Inside a sealed robot arm, a row of eight lines has to be gripped against a flat metal face, so that the twist of one joint doesn't travel on to the next. Measured from the middle of the row, two 8 mm leads lie at ±20.5 mm, two 4 mm air tubes at ±14 mm, and four 5.5 mm leads at ±3 and ±9 mm. A rubber strip 32 × 12 mm and 2.5 mm thick is supplied to lie over the six thinner lines. The leads should be squeezed by about 0.5 mm, while the air tubes stay free to slide. The face has two M4 threads, 33 mm either side of the middle. It is dry in there, but the leads are greased and flex all day. We need 800 a year.

This is a saddle that presses the whole row onto the face. The outer leads reach 24.5 mm from the middle, so the inside span is 50 mm. The inside height is 7.5 mm, which squeezes the 8 mm leads by 0.5 mm. Under the rubber strip 5 mm remain: the 5.5 mm leads are squeezed by the same amount, and the 4 mm tubes have 1 mm free.

I make it from 1 mm stainless 304, laser-cut and formed over a mandrel, with inside bends of 1 mm. It needs no coating that greased, moving leads could wear off. It is 12 mm wide, like the strip. Each foot runs out to 38.5 mm, with a 4.5 mm hole at 33 mm, so a 7 mm screw head sits on flat metal clear of the bend. The piece is tumbled, because a sharp edge would cut into the leads where they leave the clip.

CAD program (build123d, mm):

```python
"""Wide clip."""

from collections import namedtuple
from math import cos, radians, sin
from build123d import *

Thread = namedtuple("Thread", "pitch core clear head button socket")
METRIC = {3: Thread(0.5, 2.5, 3.4, 5.5, 5.7, 2.5), 4: Thread(0.7, 3.3, 4.5, 7, 7.6, 3), 5: Thread(0.8, 4.2, 5.5, 8.5, 9.5, 4),
          6: Thread(1, 5, 6.6, 10, 10.5, 5), 8: Thread(1.25, 6.8, 9, 13, 14, 6), 12: Thread(1, 11, 13.5, 18, 21, 10)}  # M12 is the fine thread
THICK_LEAD = 8
SQUEEZE = 0.5
Clip = namedtuple("Clip", "span height width")
WIDE_CLIP = Clip(50, THICK_LEAD - SQUEEZE, 12)
CLIP_T = 1
CLIP_FOOT = 11


def polar(r, angle, centre=(0, 0)):
    return centre[0] + r * cos(radians(angle)), centre[1] + r * sin(radians(angle))


def ring_of(pcd, count, start=0, centre=(0, 0)):
    return [polar(pcd / 2, start + 360 * k / count, centre) for k in range(count)]


def clip_screws(clip, centre=(0, 0), turn=0):
    return ring_of(clip.span + 2 * CLIP_T + 3 + CLIP_FOOT, 2, turn, centre)


clip = WIDE_CLIP

t, x, high = CLIP_T, clip.span / 2, clip.height
end = clip_screws(clip)[0][0] + CLIP_FOOT / 2
with BuildPart() as part:
    with BuildSketch(Plane.XZ) as side:
        Polygon((0, high), (x, high), (x, 0), (end, 0), (end, t), (x + t, t), (x + t, high + t), (0, high + t), align=None)
        for corner, r in (((x, 0), 2 * t), ((x + t, t), t), ((x, high), t), ((x + t, high + t), 2 * t)):
            fillet(side.vertices().sort_by_distance(corner)[0], r)
    extrude(amount=clip.width / 2, both=True)
    mirror(about=Plane.YZ)
    with Locations(*clip_screws(clip)):
        Cylinder(METRIC[4].clear / 2, 4 * t, mode=Mode.SUBTRACT)

result = part.part
```
